A vertical actuator raises and lowers a soil tool with up to 500 N. It needs an anchor at each end, and one design should do for both. The upper anchor hangs under a 20 mm slotted rail, slot 6, and the lower one stands on a 3 mm steel plate that may be cut open beneath it. With the tool up, rail and plate are 229 mm apart and the actuator measures 214 mm between its 6 mm cross holes. Its upper end is 20 mm thick, narrower than 16 mm at the anchor, and reaches 8 mm past the hole. Its lower end is a 20 mm round rod that reaches 9 mm past. Two anchors are needed a year.

Only 229 − 214 = 15 mm is left for both anchors together, so two upright ears are out. I use a flat block with a 25 mm hole that the actuator's end goes into, and a 6 mm pin through block and eye.

If both blocks stand the same way up, their pin distances from rail and plate add up to the block's thickness. So it is 15 mm thick. The pin sits 5.5 mm above the lower face. At the rail that leaves 9.5 mm for an end that needs 8 mm; at the plate the rod reaches 3.5 mm into the opening.

Walls of 7.5 mm beside the hole carry 250 N each, or 5.6 MPa under the pin. Two M5 screws stand 40 mm apart, outside the hole. 6061-T6 flat bar, 40 × 15 mm, only has to be sawn to 54 mm and drilled in a jig.

The model, in build123d:

```python
"""Clevis. The actuator's eye stands in the large hole, and the pin (x) goes through both."""

from build123d import *

CLEAR = {2.5: 2.9, 3: 3.4, 4: 4.5, 5: 5.5, 6: 6.6}
CLEVIS, CLEVIS_EYE, CLEVIS_PIN, CLEVIS_HOLE, CLEVIS_SCREWS = (40, 54, 15), 25, 5.5, 6.2, 40  # flat bar
X = Vector(1, 0, 0)
ON = (Align.CENTER, Align.CENTER, Align.MIN)

with BuildPart() as clevis:
    Box(*CLEVIS, align=ON)
    Hole(CLEVIS_EYE / 2)
    with GridLocations(0, CLEVIS_SCREWS, 1, 2):
        Hole(CLEAR[5] / 2)
    with Locations(Plane((0, 0, CLEVIS_PIN), z_dir=X)):
        Hole(CLEVIS_HOLE / 2)

result = clevis.part
```
